On each side of a gantry, a servo motor sticks out 13 mm through a hatch in a sheet-metal column. Cover it so that nobody touches it, and so that the cover comes off quickly when the gearbox has to come out.

The column is 210 wide. Its hatch is 130 wide and 190 high, centred on the width. Taking the hatch's middle as datum, a guard arm starts 122 mm above it. In both sides of the column there are M4 nuts, 11 mm behind its outer face, at 80 above and 93 below the datum. The only loads are knocks from people and material. Workshop dust, 240 a year.

A shallow box of 2 mm DC01, laser-cut and folded, covers the hatch and is stiff enough for knocks. It stands 18 out from the column, so its inner face is 16 out and clears the motor by 3.

The box is 215 wide outside and 211 inside, so its long flanges go over the column's sides with 1 mm of play. They are 36 deep and lap 18 over the column, past the nuts. Four M4 screws go in from the sides and the front stays plain. The top and bottom flanges are only 18 deep and stop at the column's face.

At 227 high it laps the hatch by 12 above and 25 below, and ends 15 under the guard arm. The corners stay open by 0.3 mm, so no welding is needed. Powder coat finishes it.

The play is there for the paint. The column is painted too, and four coats of about 0.08 take 0.3 mm, so a box of 210 inside would jam and scrape instead of coming off quickly. About 0.7 mm is left, and the screws draw the flanges in.

CAD program (build123d, mm):

```python
"""Motor hood.

It lies on its outer face, y upward. The origin is the middle of that face, 6.5 below the hatch's middle.
The constants in Z are heights over the floor, with the hatch's middle at 828; those in Y run outward from the machine's middle.
"""

from build123d import *

PX = (1, 0, 0)
CUT = Mode.SUBTRACT
SHEET, BEND_R = 2, 2  # all folded covers
CORNER_GAP = 0.3  # between the flanges of a box
CLEAR = {3: 3.4, 4: 4.5, 5: 5.5, 6: 6.6, 8: 9}
COLUMN_W = 210
COLUMN_Y = (950, 1060)
HOOD_Y, HOOD_Z, HOOD_LAP = 1078, (708, 935), 18
HOOD_SCREW_Y, HOOD_SCREW_Z = 1049, (735, 908)
HOOD_PLAY = 1  # over the column's width; four coats of paint take 0.3 of it


def about(size, centre=0):
    return centre - size / 2, centre + size / 2


def facing(point, way):
    return Location(Plane(origin=point, z_dir=way))


def block(x, y, z, mode=Mode.ADD):
    with Locations((sum(x) / 2, sum(y) / 2, sum(z) / 2)):
        Box(x[1] - x[0], y[1] - y[0], z[1] - z[0], mode=mode)


def boss(points, way, d, length, mode=Mode.ADD):
    with Locations(*[facing(p, way) for p in points]):
        Cylinder(d / 2, length, align=(Align.CENTER, Align.CENTER, Align.MIN), mode=mode)


def drill(points, way, d, depth):
    boss(points, way, d, depth, CUT)


def prism(plane, corners, length, mode=Mode.ADD):
    """Extrudes an outline; a corner's third number is its radius."""
    with BuildSketch(plane) as sketch:
        Polygon(*[c[:2] for c in corners], align=None)
        for c in corners:
            if len(c) > 2 and c[2]:
                fillet(sketch.vertices().sort_by_distance((c[0], c[1], 0))[0], c[2])
    extrude(sketch.sketch, length, dir=plane.z_dir, mode=mode)


def across_y(y):
    """The plane at y on which an outline is drawn in x and z; it extrudes toward -y."""
    return Plane.XZ.offset(-y)


def folded(plane, path, length):
    """Sheet that lies left of a path, folded at each corner; a third number is a larger outside radius."""
    ways = [Vector(b[0] - a[0], b[1] - a[1]).normalized() for a, b in zip(path, path[1:])]
    right, left = [], []
    for corner, a, b in zip(path, ways[:1] + ways, ways + ways[-1:]):
        shift = Vector(-a.Y - b.Y, a.X + b.X) * (SHEET / (1 + a.dot(b)))
        outer, turn = corner[2] if len(corner) > 2 else BEND_R + SHEET, a.cross(b).Z
        radii = (0, 0) if abs(turn) < 1e-6 else (outer, outer - SHEET) if turn > 0 else (outer - SHEET, outer)
        right.append((*corner[:2], radii[0]))
        left.append((corner[0] + shift.X, corner[1] + shift.Y, radii[1]))
    prism(plane, right + left[::-1], length)


def tray(length, width, ends, sides):
    """A floor on z = 0 with four flanges: ends are their heights at -x and +x, sides at -y and +y."""
    x, y, bend, gap = length / 2, width / 2, BEND_R + SHEET, SHEET + CORNER_GAP
    folded(across_y(y - bend), [(-x, ends[0]), (-x, 0), (x, 0), (x, ends[1])], width - 2 * bend)
    folded(Plane.YZ.offset(bend - x), [(-y, sides[0]), (-y, 0), (y, 0), (y, sides[1])], length - 2 * bend)
    for sign, end, side in zip((-1, 1), ends, sides):
        block(about(SHEET, sign * (x - SHEET / 2)), about(width - 2 * gap), (bend, end))
        block(about(length - 2 * gap), about(SHEET, sign * (y - SHEET / 2)), (bend, side))


HOOD_MID = sum(HOOD_Z) / 2

with BuildPart() as part:
    deep = HOOD_Y - COLUMN_Y[1]
    tray(COLUMN_W + HOOD_PLAY + 2 * SHEET, HOOD_Z[1] - HOOD_Z[0], (deep + HOOD_LAP, deep + HOOD_LAP), (deep, deep))
    drill([(-COLUMN_W, z - HOOD_MID, HOOD_Y - HOOD_SCREW_Y) for z in HOOD_SCREW_Z], PX, CLEAR[4], 2 * COLUMN_W)

result = part.part
```
